Please lay out the line that fills the dryer's bubbler with isopropyl alcohol from its stop valve.

Datum is the tube's seat in the valve, which points up. The fittings are PFA, for tube of 19.05 mm outside and 15.85 mm inside, and grip it with nuts 18 mm long that slide back along the tube. The bubbler's connector points up too, 126 mm to the right and 48 mm toward the front. Its top is 303 mm above the datum. The tube passes through it and must end at 260 mm, just under the bubbler's cap and above the liquid.

A 19.05 mm nitrogen tube crosses above, with its axis at 445 mm; keep 20 mm clear. The bubbler can see 0.3 MPa. The line lies in an exhausted box at room temperature, and the alcohol must stay clean. Two loosened nuts should free it. Twelve a year.

Both fittings look up, so the line has to be an upside-down U: up from the valve, across, and down into the bubbler. The only free choice is the height of its top.

I put the top run's axis at 385 mm. That leaves 42 mm of straight tube above the connector, enough for its 18 mm nut to slide back, and 41 mm of air under the nitrogen tube.

The line is one length of PFA tube, about 610 mm, with two bends of 40 mm radius. PFA stands alcohol, gives almost nothing off into it and suits the flare fittings. Bending avoids elbows, which would add joints that can leak a flammable liquid. Between the bends 55 mm stays straight.

At 0.3 MPa the 1.6 mm wall sees 0.3 × 15.85 / (2 × 1.6) = 1.5 MPa, which is little for PFA at room temperature.

The model, in build123d:

```python
"""Alcohol pipe. The datum, the tube's seat in the valve, lies at (-80, 315, 515); x runs to the right, y to the rear, z up."""

from build123d import *

Z = Vector(0, 0, 1)
CUT = Mode.SUBTRACT
PIPE_D = 19.05
PIPE_BORE = 15.85
PIPE_R = 40
SOCKET = 15
BOARD_Y = 385
PIPE_OUT = 70
PIPE_Y = BOARD_Y - PIPE_OUT
MOUTH = {"Pump": 110, "Heater": 260, "Filter": 180, "Gas heater": 140, "Doser": 85, "Valve": 50, "Tee": 45, "Union": 30}  # from a unit's middle
ALCOHOL_VALVE_AT = (-80, 480)
BUBBLER = (114.3, 170)
BUBBLER_PORTS = 48
BUBBLER_AT = (70, PIPE_Y - BUBBLER_PORTS / 2, 610)
ALCOHOL_Z = 900


def grid(w, h, x=0, y=0):
    """The four corners of a rectangle."""
    return [(x + i * w / 2, y + k * h / 2) for i in (-1, 1) for k in (-1, 1)]


def bent(points, d, radius, bore=0):
    """Rod or tube through corner points."""
    with BuildPart() as piece:
        with BuildLine() as path:
            FilletPolyline(*points, radius=radius)
        with BuildSketch(Plane(points[0], z_dir=Vector(points[1]) - Vector(points[0]))):
            Circle(d / 2)
            if bore:
                Circle(bore / 2, mode=CUT)
        sweep(path=path.wire())
    return piece.part


def pipe(*points):
    return bent(points, PIPE_D, PIPE_R, PIPE_BORE)


def port(unit, at, way):
    """Where a pipe ends in a unit on the board."""
    return tuple(Vector(at[0], PIPE_Y, at[1]) + way * (MOUTH[unit] - SOCKET))


def bubbler_port(name):
    """Where a line enters the bubbler's cap, about the bubbler's axis."""
    return dict(zip(("alcohol", "gas", "probe", "vapour"), grid(BUBBLER_PORTS, BUBBLER_PORTS)))[name]


def over_bubbler(name, z):
    return (BUBBLER_AT[0] + bubbler_port(name)[0], BUBBLER_AT[1] + bubbler_port(name)[1], z)


def under_bubbler_cap(name):
    return over_bubbler(name, BUBBLER_AT[2] + BUBBLER[1] - 5)


result = pipe(port('Valve', ALCOHOL_VALVE_AT, Z), (ALCOHOL_VALVE_AT[0], PIPE_Y, ALCOHOL_Z), over_bubbler('alcohol', ALCOHOL_Z), under_bubbler_cap('alcohol'))
```
